Three of these stand on the coupling of a tool head and let the host machine turn it; 180 are needed a year. Each enters a 16 mm socket in the host's ring and reaches 38 mm above the aluminium coupling face, where an M10 thread at least 16 mm deep receives it. The three share 50 N m on a 112 mm circle, so each takes 298 N sideways, at worst at its tip. One of the three also passes air at 6 bar into a 4.2 mm hole below, and the host's air nozzle needs a mouth 6.8 mm across and 30 mm deep. A ring with 16.5 mm holes is fitted over them later, 13 mm high.

Sideways load and air share one axis, so the stud is a hollow pin with its own thread. It is turned from 42CrMo4 and blackened.

The body is 16 mm across and 38 mm high, and its shoulder seats on the coupling. Below it, the M10 end is 14 mm long and begins with a relief 7.8 mm across, so that the shoulder can close. The relief is the weakest section. Even if the shoulder carried nothing, 298 N × 40.5 mm on 43 mm³ gives about 280 MPa, which quenched and tempered 42CrMo4 carries.

All three get the 4.2 mm bore and the 6.8 mm mouth, so there is one part to stock and any of them can take the air. The one that does goes in with sealant on its thread, as the bare thread and shoulder would not hold 6 bar tight. Two flats, 14 mm apart and 10 mm high, take a spanner. They lie inside the 16 mm circle, so the ring still passes over.

The part in FreeCAD (millimetres):

```python
"""Drive stud."""

import math
import FreeCAD as App
import Part
from FreeCAD import Vector

DRILL_POINT = 140
AIR_WAY = 4.2
HUB_TOP = 346
STUD_D = 16
STUD_TOP = 384
STUD_THREAD = 14
STUD_BORE = (6.8, 30)

top, (mouth_d, mouth_depth) = STUD_TOP - HUB_TOP, STUD_BORE
mouth_end = top - mouth_depth
point_end = mouth_end - (mouth_d - AIR_WAY) / 2 / math.tan(math.radians(DRILL_POINT / 2))

corners = [
    (AIR_WAY / 2, -STUD_THREAD),
    (5 - 1, -STUD_THREAD),
    (5, -STUD_THREAD + 1),
    (5, -2.5),
    (3.9, -2.5),
    (3.9, 0),
    (STUD_D / 2, 0),
    (STUD_D / 2, top - 1),
    (STUD_D / 2 - 1, top),
    (mouth_d / 2, top),
    (mouth_d / 2, mouth_end),
    (AIR_WAY / 2, point_end),
]
points = [Vector(r, 0, z) for r, z in corners]
profile = Part.Face(Part.makePolygon(points + points[:1]))
stud = profile.revolve(Vector(0, 0, 0), Vector(0, 0, 1), 360)

# spanner flats
flats = [Part.makeBox(STUD_D, 4, 10, Vector(-STUD_D / 2, y - 2, 0)) for y in (-9, 9)]
stud = stud.cut(flats)

result = stud.removeSplitter()
Part.show(result)
```
